- Screws a hand pump on a soap bottle and clamps the pump's flange. It must turn freely on the pump, so that gasket and suction tube stand still.
- Datum: the neck's rim, up positive.
- Neck 28-400: 27.4 mm over the thread, 25.0 mm at the root, six threads an inch, right-handed; 1.1 turns, starting at −3 mm.
- Pump: flange 24 mm across, top face at +2.4 mm, with a 17.6 mm pilot above it that swells by 0.1 mm in assembly. A cap, 19.6 mm across, from +4.1 to +7.4 mm, must keep this part on the pump.
- Steel cover, pressed on: 29.8 mm inside, from −10.3 to +7.5 mm, inner corner 1.0 mm. It shrinks this part by about 0.2 mm. Eight tabs, 1.5 × 0.4 mm, fold in under its edge.
- The bottle's shoulder lies at −10.6 mm at 28.2 mm diameter.
- Hand torque 2 N m; a 50 N pull on the pump.
- 100,000 a year, in soapy water.

The fits must hold after the steel cover has squeezed the part, so its holes start large. The thread is made at 27.9 and 25.6 mm and closes to about 27.7 and 25.4 mm; it then overlaps the neck's thread by about 1 mm a side when centred. The hole on the pilot is 18.2 mm. Squeeze and swelling take up about 0.3 mm, and 0.3 mm remains for free turning.

It is moulded in PP, which stands soap. The groove is 1.15 mm deep a side, and stripping it from a core would stretch the bore by 9%. It is chased in the moulded bore, with about 2 mm of room for the tool below the web. The groove runs on past the neck's thread, so its end never stops the tightening.

The web is 1.2 mm thick at the hole and 3 mm at the wall, where its bending is greatest. Outside, a straight 30.0 mm seat holds the cover, and eight notches take its tabs.

The part in FreeCAD (millimetres):

```python
"""Closure. Origin at its lower edge. The web clamps the housing's flange; the upper rim carries the shell."""

from math import radians, sin, tan
import FreeCAD as App
import Part
from FreeCAD import Vector

BODY_D, BODY_H, SHOULDER_ANGLE = 67, 143.8, 15
BASE_Z = 1.5
SHEET = 0.6
BODY_BORE = BODY_D - 2 * SHEET
NECK_T, NECK_E, NECK_H, PITCH = 27.4, 25, 10.2, 25.4 / 6  # finish 28-400, six threads an inch
CREST, FLANK_ANGLE, FLANK_GAP = 1, 30, 0.02  # thread form
THREAD_START = 3
CLOSURE_T, CLOSURE_E, GROOVE_W = 27.9, 25.6, 1.9  # closure 28-400, which its shell closes to 27.7 and 25.4
CLOSURE_TURNS, RUN_ON = 2, 0.25  # its groove runs on by part of a turn, so that its end never stops the tightening
GASKET_T = 1.5
SQUEEZE = 0.3
COLLAR_D, COLLAR_H, COLLAR_R, COLLAR_CROWN, COLLAR_GAP = 30.6, 18.6, 1.4, 0.4, 0.5
SHELL, STAKES, STAKE_W = 0.4, 8, 1.5  # the covers' sheet; the lugs that lock the collar's rim to the closure
WALL, WEB, DRAFT, BORE_DRAFT = 1, 1.2, 1, 0.5  # walls, plates and draft angles
WEB_ROOT = 3  # the closure's web where it meets the wall
WEB_PLAY = 0.6  # the web's play on the housing, of which the pressed-on shell and the retainer's plug take up half
TIGHT = 0.2
LEAD = 0.3
CORNER = 0.3
BARB = 0.3
HOUSING_MOUTH = 15


def rise(d):
    """Height of the shoulder above the body's edge, at diameter d. Its flat rim lies on that edge."""
    return SHEET + max(BODY_BORE - d, 0) / 2 * tan(radians(SHOULDER_ANGLE))


def taper(length, angle=DRAFT):
    """What draft adds to a diameter over this length."""
    return 2 * length * tan(radians(angle))


BODY_Z = BASE_Z + SHEET
BODY_TOP = BODY_Z + BODY_H
NECK_TOP = BODY_TOP + rise(NECK_E) + NECK_H
COLLAR_Z = BODY_TOP + rise(COLLAR_D - 2 * SHELL) + COLLAR_GAP
FLANGE_Z = NECK_TOP + GASKET_T - SQUEEZE
RIM_D = HOUSING_MOUTH + 2 * WALL
BEAD_D = RIM_D + 2 * BARB
CLOSURE_D, CLOSURE_WEB = COLLAR_D - 2 * SHELL + TIGHT, FLANGE_Z + WEB - COLLAR_Z
GROOVE_Z = NECK_TOP - THREAD_START - COLLAR_Z + (GROOVE_W - CREST + taper((CLOSURE_T - NECK_T) / 2, FLANK_ANGLE)) / 2 - FLANK_GAP
RETAINER_D = BEAD_D + 2 * WALL


def section(*corners):
    """Half a section through the axis, from corners (diameter, z); a third figure rounds the corner."""
    points = [Vector(c[0] / 2, 0, c[1]) for c in corners]
    bends = []
    for i, corner in enumerate(corners):
        point = points[i]
        if len(corner) == 3:
            radius = corner[2]
            back = (points[i - 1] - point).normalize()
            ahead = (points[(i + 1) % len(points)] - point).normalize()
            half_angle = back.getAngle(ahead) / 2
            reach = radius / tan(half_angle)
            middle = point + (back + ahead).normalize() * (radius / sin(half_angle) - radius)
            bends.append((point + back * reach, middle, point + ahead * reach))
        else:
            bends.append((point,))
    edges = []
    for bend, following in zip(bends, bends[1:] + bends[:1]):
        if len(bend) == 3:
            edges.append(Part.Arc(*bend).toShape())
        edges.append(Part.LineSegment(bend[-1], following[0]).toShape())
    return Part.Face(Part.Wire(edges))


def thread(root_d, crest_d, crest, z, turns, skip=0):
    """A right-hand ridge that winds down from height z on +x; skip leaves out that part of a turn at each end."""
    sunk_d = root_d - SHEET
    foot = crest / 2 + (crest_d - sunk_d) / 2 * tan(radians(FLANK_ANGLE))
    helix = Part.makeHelix(PITCH, PITCH * (turns - 2 * skip), root_d / 2)
    outline = Part.makePolygon([
        Vector(sunk_d / 2, 0, -foot),
        Vector(crest_d / 2, 0, -crest / 2),
        Vector(crest_d / 2, 0, crest / 2),
        Vector(sunk_d / 2, 0, foot),
        Vector(sunk_d / 2, 0, -foot),
    ])
    ridge = Part.Wire(helix).makePipeShell([outline], True, True)
    ridge.Placement = App.Placement(
        Vector(0, 0, z - PITCH * (turns - skip)),
        App.Rotation(Vector(0, 0, 1), -360 * (turns - skip)))
    return ridge


def stakes(depth, height=SHELL, d=COLLAR_D - SHELL):
    stake = Part.makeBox(depth, STAKE_W, height, Vector(d / 2 - depth, -STAKE_W / 2, 0))
    return [stake.rotated(Vector(0, 0, 0), Vector(0, 0, 1), (180 + 360 * i) / STAKES) for i in range(STAKES)]


web, top = CLOSURE_WEB, COLLAR_H - COLLAR_CROWN - SHELL
hole, recess_d, half_draft = BEAD_D + WEB_PLAY, CLOSURE_D - 2 * WEB, taper(web, BORE_DRAFT) / 2
profile = section(
    (CLOSURE_D, 0), (CLOSURE_D, top, COLLAR_R - SHELL),  # seat for the shell
    (recess_d, top), (recess_d - taper(top - web), web + WEB_ROOT, 2 * CORNER),  # recess for the retainer
    (RETAINER_D, web + WEB), (hole, web + WEB), (hole, web + LEAD), (hole + 2 * LEAD, web),  # web, whose hole centres the housing
    (CLOSURE_E - half_draft, web, 2 * CORNER), (CLOSURE_E + half_draft, WALL), (CLOSURE_T + LEAD, 0))  # bore and lead-in for the neck
closure = profile.revolve(Vector(0, 0, 0), Vector(0, 0, 1), 360)
# chased in the moulded bore, in place of a core that unscrews
closure = closure.cut(thread(CLOSURE_E, CLOSURE_T, GROOVE_W, GROOVE_Z, CLOSURE_TURNS, -RUN_ON))
closure = closure.cut(stakes(2 * WALL))

result = closure
Part.show(result)
```
